- Seals a servomotor's power socket to the flat pad of its aluminium housing, to IP67.
- Datum: the pad's face; x along the motor, y across, origin at the socket's centre.
- Opening to surround: 13.4 × 13.4, plus a pointed extension toward −y for an earth screw, ending at y −11.3 with 4.4 of width; corner radii 2.2.
- Groove in the socket's underside: follows this opening, from 0.1 to 1.7 outside its edge, 1.0 deep.
- The socket is screwed down hard on the pad, so the groove's depth is the seal's final height.
- Coolant outside, about 100 °C.
- 30 000 a year.

The outline is no circle, and a stock O-ring would lie unevenly in its tight corners. I mould an FKM ring to the opening's own shape, with the earth screw's recess inside the same loop; that way one seal covers both. Silicone would take the 100 °C, but the oil in coolant swells and softens it, and water could then reach the power contacts. FKM stands both.

The section is 1.0 mm wide and 1.3 mm high. Screwed down to 1.0 mm it is squeezed by 0.3/1.3 = 23 %. It lies 0.3 mm from each groove wall and fills about three quarters of the groove's section. Rubber doesn't compress, so it needs that room to spread, or the socket wouldn't seat.

The edges are rounded by 0.35 mm. The mould parts at half height, on the flanks, so no flash lies on the two faces that seal.

The part in build123d (millimetres):

```python
"""Power gasket."""

from build123d import *

window, window_r = (13.4, 13.4), 2.2
earth_y = -8
earth_seat_d = 6.6
gasket_band = (0.4, 1.4)
gasket_h = 1.3
groove_h = 1


def outline(points, plane=Plane.XY):
    """A closed sketch through (x, y) or (x, y, corner radius)."""
    with BuildSketch(plane) as sketch:
        Polygon(*[p[:2] for p in points], align=None)
        for radius in {p[2] for p in points if len(p) > 2}:
            spots = [Vector(p[:2]) for p in points if p[2:] == (radius,)]
            fillet([v for v in sketch.vertices() if any((Vector(v) - s).length < 1e-4 for s in spots)], radius)
    return sketch.sketch


def power_opening():
    """One outline round the window and the earth screw's seat."""
    w, h, tip = window[0] / 2, window[1] / 2, earth_y - earth_seat_d / 2
    return outline([(x, y, window_r) for x, y in ((w, h), (-w, h), (-w, -h), (-window_r, tip), (window_r, tip), (w, -h))])


def band(opening, inner, outer):
    """A band round an opening, between two distances from its edge."""
    with BuildSketch() as ring:
        add(offset(opening, outer, mode=Mode.PRIVATE))
        add(offset(opening, inner, mode=Mode.PRIVATE), mode=Mode.SUBTRACT)
    return ring.sketch


opening = power_opening()

with BuildPart() as seal:
    with BuildSketch(Plane.XY.offset(groove_h / 2)):
        add(band(opening, *gasket_band))
    extrude(amount=gasket_h / 2, both=True)
    fillet([e for e in seal.edges() if abs(e.center().Z - groove_h / 2) > 0.1], 0.35)

result = seal.part
```
